- Job: carries the pivot of a sprung wheel arm under the base plate of a 45 kg indoor robot.
- Datum: the plate's underside, at the middle of the block. x runs along the pivot, z up.
- Plate: 6 mm steel, with four 5.5 mm holes at x ±17, y ±14. Screws come from above and reach 10 mm below the plate.
- Pivot axis: along x, 14 mm below the plate. A 10 mm shoulder screw turns in two flanged plastic bushes, 12 mm outside; each barrel is 9 mm long under a 1 mm flange.
- Arm: its two sides stand 52 mm apart inside, centred on the datum. Leave 0.3 mm of play at each flange.
- Room: 40 mm below the plate; 26 mm behind the pivot axis.
- Load: up to 220 N upward at the tyre, 58 mm outboard of the block's middle. The arm swings about 12° in all.
- Dusty, dry. 50 a year.

The arm fixes the length: 52 less two 1 mm flanges and two plays of 0.3 leaves 49.4 mm. The rest is a plain rectangle, so I saw it a little long from 40 x 25 mm flat bar in 6061, mill both ends square to length and machine the holes. The ends seat the flanges, and a saw cut is too rough a measure for plays of 0.3 mm.

Both bushes share one 12 mm bore, drilled and reamed in a single pass, so they are in line without a second set-up. Each end has a 0.5 mm lead-in for pressing them. With the axis 14 mm down, 8 mm of metal stays above the bore and 5 mm below.

The tyre's offset twists the block with 220 x 0.058 = 12.8 N m. Taken by the bushes alone, whose middles are 40 mm apart, that is about 320 N each way, or 320/(10 x 9) = 3.6 MPa on the plastic from the twist alone.

Four M5 threads in the top, 13 mm deep, leave room past the 10 mm of screw. They pass beside the bore with 5.5 mm of wall.

The part in build123d (millimetres):

```python
"""Pivot block. Its top face lies at z = 0."""

from collections import namedtuple
from build123d import *

LEAD_IN = 0.5
PLATE_Z = 70
BRACKET_T = 4
BRACKET_IN = 112
BRACKET_OUT = 172
SWING_Z = 56
Bush = namedtuple("Bush", "bore outside long flange thick")
PIVOT_D, PIVOT_PLAY, BLOCK_W, BLOCK_H, BLOCK_PITCH = 10, 0.3, 40, 25, (34, 28)
PIVOT_BUSH = Bush(PIVOT_D, 12, 10, 18, 1)
HIGH = (Align.CENTER, Align.CENTER, Align.MAX)
X = Vector(1, 0, 0)


def facing(at, way):
    """The frame at a point whose z axis is way."""
    return Plane(Vector(at), z_dir=Vector(way)).location


def grid(wide, long, x=0, y=0):
    return [(x + i * wide / 2, y + j * long / 2) for i in (-1, 1) for j in (-1, 1)]


BLOCK_L, BLOCK_THREAD = BRACKET_OUT - BRACKET_IN - 2 * (BRACKET_T + PIVOT_BUSH.thick + PIVOT_PLAY), 13

with BuildPart() as bar:
    Box(BLOCK_L, BLOCK_W, BLOCK_H, align=HIGH)
    with Locations(*grid(*BLOCK_PITCH)):
        Hole(5 / 2, BLOCK_THREAD)
    with Locations(*[facing((side * BLOCK_L / 2, 0, SWING_Z - PLATE_Z), X * side) for side in (-1, 1)]):
        CounterSinkHole(PIVOT_BUSH.outside / 2, PIVOT_BUSH.outside / 2 + LEAD_IN, BLOCK_L, 90)

result = bar.part
```
